Design the piece that passes a servo's twist into the root of a drone's left elevon, a foam flap about 70 mm deep and 15 mm thick at its hinge. From the point where the hinge axis crosses the wing joint, measured outboard, a steel tongue 2 mm thick and 5.8 mm wide, lying flat on the axis, ends at 8.5 mm; a 3 mm carbon rod parallel to the axis, 11 mm behind and 6 mm below it, starts at 2.2 mm; and the foam starts at 4 mm, with a round pocket on the axis that narrows to 9.6 mm at 14 mm. The axis runs along the flap's upper front edge, 0.7 mm under the upper skin, so the pocket is a hollow open to the top and front; the fixed wing ahead of it has the same pocket. The body is fixed inboard of zero, the flap swings 22 degrees each way, the servo stalls at 0.45 N m, and 200 are needed a year.

Foam can't hold a tongue under 0.45 N m, so the torque has to spread into the rod and over the flap's whole end. The piece is a rib with a boss on the hinge axis.

The rib is 1.8 mm thick, follows the flap's section and fills the space from 2.2 to 4 mm. That gives a broad glue face and keeps it clear of the body. Its front edge leans back 20 degrees for the swing.

The boss is 9 mm across and tapers to its end at 13 mm. Its lower rear part lies in the foam's pocket, and its top stands about 4 mm over the flap's skin. Its slot is 6 x 2.2 mm and 8.1 mm deep, with 0.2 mm for glue. At stall the tongue presses on it with at most 6 x 450 / (5.8² x 8.1) = 10 MPa, which PA12 bears. A 3.2 mm hole takes the rod.

Within 10 mm of the axis the rib grows toward the body, from 2.2 to 0.4 mm, and is 3.6 mm thick. It meets less than a quarter of the boss's rim, over 4.9 mm, and with 1.8 mm it would bend there at stall with about 6 x 450 / (1.8 x 4.9²) = 62 MPa, where printed PA12 breaks at about 48 MPa. Twice the thickness halves the stress to 31 MPa, and stays as clear of the body as the boss does.

The rib's curved outline and the blind flat slot come directly from powder printing, without a mould.

The model, in build123d:

```python
"""Left horn, in its place on the drone: the origin is at the nose, x to the right, y forward, z up.

The brief's zero is at (-129, -432, 10.8). Outboard from there the hinge axis runs 12 degrees back and 2.2 degrees down.
The right horn is built first, then mirrored.
"""

import math
from bisect import bisect
from functools import cache
from build123d import *

FUSELAGE = [(-520, 90, 0, 0, 2.2, 1), (-485, 100, 8, 4, 2.2, 1), (-450, 110, 17, 10, 2.6, 1), (-416, 118, 28, 16, 3.2, 1), (-380, 123, 40, 21, 3.6, 1), (-341, 126, 53, 24, 3.7, 1),
            (-300, 126, 61, 26, 3.6, 1), (-250, 123, 65, 27, 3.3, 0.95), (-200, 115, 66, 28, 2.5, 0.8), (-175, 110, 66, 28, 2.3, 0.68), (-160, 105, 66, 28, 2.2, 0.6), (-140, 94, 65, 28, 2.2, 0.53),
            (-100, 79, 61, 27, 2.3, 0.5), (-60, 63, 53, 25, 2.2, 0.5), (-40, 53, 45, 23, 2.1, 0.5), (-20, 37.5, 32, 18, 2, 0.5), (0, 0, 0, 0, 2, 0.5)]
WING_PLAN = [(0, -108, -515, -3.5, 6), (20, -119, -515, -3, 6), (70, -144.5, -506, -2.5, 6), (105, -163, -499, -2.5, 6), (130, -176, -503, -3, 5.5), (200, -212, -518, -5.5, 3),
             (400, -316, -561.5, -13, -4.5), (445, -339, -571.5, -15, -6), (480, -361, -579.5, -16.5, -7.5), (520, -399, -591, -18, -10), (550, -430, -600, -19, -12)]
WINGLET = [((561, -442, -19), (560, -603, -12), 6, 13.5), ((571, -455, -18.5), (569, -607, -12), 20, 12.5), ((579, -469, -16), (576, -613, -9), 40, 11.5),
           ((585, -484, -11.5), (581, -621, -3), 60, 10.5), ((588.5, -501, -4), (583, -629, 5), 76, 9.5), ((590, -517, 6), (585, -637, 14), 83, 9),
           ((591, -533, 17), (586.5, -645, 24), 85, 8.5), ((591.5, -549, 28.5), (588, -653, 34), 85, 8), ((592, -565, 40), (590, -662, 45), 85, 7.5), ((593, -581, 52), (591, -671, 56), 85, 7),
           ((594, -597, 64), (593, -679, 67), 85, 6.5), ((595, -613, 76), (594.5, -688, 78), 85, 6), ((595.5, -629, 88), (596, -697, 90), 85, 5.5), ((596.5, -645, 100), (598, -705, 101), 85, 5)]
THICK, CAMBER, EDGE = 0.09, 0.016, 1.5  # of the chord; half of the trailing edge's thickness
BLEND = 3  # the higher, the tighter the fillet between fuselage and wing
WING_STATIONS = range(110, 551, 11)


def between(table, at):
    """A table's row at any value of its first column, on smooth curves that never overshoot."""
    at = min(max(at, table[0][0]), table[-1][0])
    k = min(bisect([row[0] for row in table], at), len(table) - 1)
    step = table[k][0] - table[k - 1][0]
    t, row = (at - table[k - 1][0]) / step, []
    for i in range(1, len(table[0])):
        rates = [(table[j][i] - table[j - 1][i]) / (table[j][0] - table[j - 1][0]) for j in (max(k - 1, 1), k, min(k + 1, len(table) - 1))]
        p, q = (2 * a * b / (a + b) if a * b > 0 else 0 for a, b in zip(rates, rates[1:]))
        row.append((1 + 2 * t) * (1 - t) ** 2 * table[k - 1][i] + t * (1 - t) ** 2 * step * p + t * t * (3 - 2 * t) * table[k][i] + t * t * (t - 1) * step * q)
    return row


def fuselage(y):
    """Half width, height, depth and fullness at y. The squares are interpolated, which keeps the nose round."""
    *squares, full, flank = between([(at, w * w, h * h, d * d, *rest) for at, w, h, d, *rest in FUSELAGE], y)
    return *(math.sqrt(max(v, 0)) for v in squares), full, flank


def airfoil(s, chord, thick):
    """Height over and depth under the chord line at the share s of the chord: a four-digit thickness on a reflexed camber line."""
    s = min(max(s, 0), 1)
    half = 5 * (thick - EDGE / 2) * (0.2969 * math.sqrt(s) - 0.126 * s - 0.3516 * s ** 2 + 0.2843 * s ** 3 - 0.1036 * s ** 4) + EDGE * s
    camber = CAMBER * chord * 10 * s * (1 - s) * (0.8 - s) * (1 - s / 2)
    return half + camber, half - camber


def skin(x, y):
    """The z of the upper and of the lower surface."""
    lead, trail, z_lead, z_trail = between(WING_PLAN, abs(x))
    s = (lead - y) / (lead - trail)
    over, under = airfoil(s, lead - trail, THICK * min(lead - trail, 330))
    width, height, depth, full, flank = fuselage(y)
    out = min(abs(x) / width, 1) if width else 1
    middle = z_lead + s * (z_trail - z_lead)
    join = lambda a, b: (abs(a) ** BLEND + b ** BLEND) ** (1 / BLEND)
    return middle + join(over, height * (1 - out ** full) ** flank), middle - join(under, depth * (1 - out ** (1 + 2 * flank)) ** flank)


def leading_edge(x):
    """The y of the outline's front at x, on the nose or on the wing."""
    front, back = 0, between(WING_PLAN, abs(x))[0]
    for _ in range(40):
        y = (front + back) / 2
        front, back = (front, y) if fuselage(y)[0] > abs(x) else (y, back)
    return front


def shares(count):
    """Places along a chord, close together at the nose."""
    return [(1 - math.cos(2.4 * k / count)) / (1 - math.cos(2.4)) for k in range(count + 1)]


def station(x, count):
    """The points round a section of the skin, from the upper trailing edge over the nose to the lower."""
    lead, trail = leading_edge(x), between(WING_PLAN, abs(x))[1]
    heights = [(y := lead + s * (trail - lead), *skin(x, y)) for s in shares(count)]
    return [(x, y, top) for y, top, _ in heights[::-1]] + [(x, y, bottom) for y, _, bottom in heights[1:]]


def winglet_station(lead, trail, lean, thick, count):
    lead, chord, up = Vector(lead), Vector(trail) - Vector(lead), Vector(-math.sin(math.radians(lean)), 0, math.cos(math.radians(lean)))
    heights = [(lead + chord * s, *airfoil(s, chord.length * (1 - lean / 90), thick)) for s in shares(count)]
    return [p + up * over for p, over, _ in heights[::-1]] + [p - up * under for p, _, under in heights[1:]]


def closed(points):
    return Wire([Edge.make_spline(points, parameters=list(range(len(points)))), Edge.make_line(points[-1], points[0])])


@cache
def wing_skin():
    return Solid.make_loft([closed(station(x, 14)) for x in WING_STATIONS] + [closed(winglet_station(*row, 14)) for row in WINGLET])


SWEEP, DROOP, HINGE_ROOT = 12, 2.2, (129, -432, 10.8)
WING = Pos(HINGE_ROOT) * Rot(0, 0, -SWEEP) * Rot(0, DROOP, 0)
ROOT_GAP = 2.2
RIB = 1.8
GROOVE_BACK = 20
WEB_GAP = 0.8
HORN_D, HORN_L = 9, 13
HORN_GAP, NECK_R = 0.4, 10  # the boss's gap to the body, which the rib shares so far round the axis
TORQUE_ROD = 3
TORQUE_AT = (-11, -6)
PLAY = 0.2
TONGUE_T = 2
TONGUE_W = 5.8
TONGUE_IN = 8.5


def rod(d, a, b):
    a, b = Vector(a), Vector(b)
    return Solid.make_cylinder(d / 2, (b - a).length, Plane(a, z_dir=b - a))


def flat(points, r=0, grow=0):
    """A face in XY with rounded corners, grown or shrunk all round."""
    turn = sum(a[0] * b[1] - a[1] * b[0] for a, b in zip(points, points[1:] + points[:1]))
    wire = Wire.make_polygon(points if turn > 0 else points[::-1])
    face = Face(wire.offset_2d(grow, kind=Kind.INTERSECTION) if grow else wire)
    face = face if face.normal_at().Z > 0 else -face
    return face.fillet_2d(r, face.vertices()) if r else face


def oblong(x, y, w, l):
    return [(x + w / 2, y + l / 2), (x - w / 2, y + l / 2), (x - w / 2, y - l / 2), (x + w / 2, y - l / 2)]


def prism(face, z0, z1):
    return Solid.extrude(Pos(0, 0, z0) * face, (0, 0, z1 - z0))


def turned(profile):
    """A solid about z from its (radius, z) outline."""
    return Solid.revolve(Face(Wire.make_polygon([(r, 0, z) for r, z in profile])), 360, Axis.Z)


def on_wing(side, x=0, y=0, z=0):
    """A place in either wing: its z runs out along the hinge, its x forward."""
    origin, out, ahead = ((WING * Pos(x + dx, y + dy, z)).position for dx, dy in ((0, 0), (1, 0), (0, 1)))
    flip = lambda v: Vector(side * v.X, v.Y, v.Z)
    return Plane(flip(origin), x_dir=flip(ahead - origin), z_dir=flip(out - origin)).location


def one(part):
    """The piece without the crumbs that a cut leaves."""
    return max(part.solids(), key=lambda s: s.volume)


def across_hinge(points, x0, x1):
    """A (y, z) outline of the right wing joint, drawn along the hinge."""
    return WING * Solid.extrude(Face(Wire.make_polygon([(x0, y, z) for y, z in points])), (x1 - x0, 0, 0))


def flank(angle, depth):
    return math.copysign(WEB_GAP, angle) + depth * math.tan(math.radians(angle)), -depth


def behind_hinge(x0, x1):
    return across_hinge([(-WEB_GAP, 20), (-WEB_GAP, 0), flank(-GROOVE_BACK, 30), (-120, -30), (-120, 20)], x0, x1)


@cache
def make_right_horn():
    """The elevon's root rib, with the cone that holds the tongue."""
    with BuildPart() as horn:
        add(wing_skin() & behind_hinge(HORN_GAP, ROOT_GAP + RIB))
        with Locations(on_wing(1)):
            add(turned([(NECK_R, 0), (120, 0), (120, ROOT_GAP), (NECK_R, ROOT_GAP)]), mode=Mode.SUBTRACT)  # the rib stays thick only round the boss
            add(turned([(0, HORN_GAP), (HORN_D / 2, HORN_GAP), (HORN_D / 2, 7), (3.8, HORN_L - 2), (2, HORN_L), (0, HORN_L)]))
            add(prism(flat(oblong(0, 0, TONGUE_W + PLAY, TONGUE_T + PLAY)), 0, TONGUE_IN), mode=Mode.SUBTRACT)
        add(WING * rod(TORQUE_ROD + PLAY, (0, *TORQUE_AT), (6, *TORQUE_AT)), mode=Mode.SUBTRACT)
    return one(horn.part)


part = make_right_horn()

with BuildPart() as other:
    add(mirror(part, Plane.YZ, mode=Mode.PRIVATE))

result = other.part
```
